In this kit a child joins two stranded wires by hand, without solder, by pushing a cap into a brass eyelet. The eyelet's bore is 3.4 mm across and 7.8 mm deep behind a 6.4 mm flange; both leads are 1.2 mm over their insulation and come in from the side across the flange, with their bare ends in the bore. The caps go in and come out with the drink can off; once fitted, the can leaves 6 mm of room in front of the flange. The joint has to survive tugs in play and come apart again for another try, and the kits use 200,000 caps a year.

Strands vary in thickness, so I wedge them. The stem tapers from 3.3 to 2.8 mm, which leaves a gap of about 0.1 mm near the mouth and 0.3 mm at the tip, and the bare ends are squeezed against the brass.

A wedge alone would creep out. Three ribs, 0.6 mm wide, measure 3.48 mm across in the 3.4 mm bore and hold by friction, with the strands lying between them. I estimate 15 N to push in an empty cap and 30 N with wires, to be tested with children.

PP is tough and gives a little, and a 1.4 mm bore up the stem lets it yield further. The head is 7 mm across and 4.4 mm high, with six flutes for the fingers. It stops 1.3 mm off the flange, where the leads pass, and so uses 5.7 mm of the room. Stem, ribs and flutes all run along the mould's pull, so no slide is needed.

CAD program (CadQuery, mm):

```python
"""Terminal cap. The tapered, hollow stem wedges two bare wire ends against the eyelet; three narrow ribs beside them hold it there.
The head's underside lies on z = 0, 1.3 mm in front of the eyelet's flange, and z points into the bore."""

import math
import cadquery as cq

DRAFT, RIB_DRAFT = 1, 0.6
PLAY = 0.1
LEAD_IN = 0.3
EYELET_BORE = 3.4
CAP_D = 7
CAP_H = 4.4
CAP_FLUTES = 6
CAP_FLUTE_D = 2.4
CAP_FLUTE_DEPTH = 0.45
CAP_STEM_D, CAP_TIP_D, CAP_STEM_L, CAP_BORE_D = 3.3, 2.8, 6, 1.4  # a wedge of 0.3 to 0.1 for the leads' strands
CAP_RIBS, CAP_RIB_W, CAP_RIB_L, CAP_RIBS_D = 3, 0.6, 4, EYELET_BORE + 0.08  # about 15 N to push in, 30 N with the wires


def turned(points):
    """A polygon of (radius, z), revolved about z."""
    return cq.Workplane("XZ").polyline(points).close().revolve(360, (0, 0, 0), (0, 1, 0))


crest = CAP_RIBS_D / 2 - CAP_RIB_W / 2
ribs = (
    cq.Workplane("XY")
    .polarArray(crest, 0, 360, CAP_RIBS)
    .circle(CAP_RIB_W / 2)
    .extrude(CAP_STEM_L)
    .intersect(turned([(0, 0), (CAP_D / 2, 0), (CAP_RIBS_D / 2 + PLAY, CAP_RIB_L - 0.5), (CAP_TIP_D / 2 - PLAY, CAP_STEM_L - LEAD_IN), (0, CAP_STEM_L - LEAD_IN)]))
)

narrowing = CAP_H * math.tan(math.radians(DRAFT))
head = turned([(0, 0), (CAP_D / 2, 0), (CAP_D / 2 - narrowing, -CAP_H), (0, -CAP_H)]).faces("<Z").edges().fillet(0.8)
flute = cq.Solid.makeCone(CAP_FLUTE_D / 2, CAP_FLUTE_D / 2 - narrowing, CAP_H, pnt=cq.Vector(0, 0, -CAP_H))
flutes = (
    cq.Workplane("XY")
    .polarArray(CAP_D / 2 + CAP_FLUTE_D / 2 - CAP_FLUTE_DEPTH, 180 / CAP_FLUTES, 360, CAP_FLUTES)
    .eachpoint(lambda loc: flute.moved(loc))
)
stem = turned([(0, 0), (CAP_STEM_D / 2, 0), (CAP_TIP_D / 2, CAP_STEM_L - LEAD_IN), (CAP_TIP_D / 2 - LEAD_IN, CAP_STEM_L), (0, CAP_STEM_L)])

bore_floor = -2
bore_floor_r = CAP_BORE_D / 2 - (CAP_STEM_L - bore_floor) * math.tan(math.radians(RIB_DRAFT))
bore = turned([(0, bore_floor), (bore_floor_r, bore_floor), (CAP_BORE_D / 2, CAP_STEM_L), (0, CAP_STEM_L)])

result = head.cut(flutes).union(stem).union(ribs).cut(bore)
```
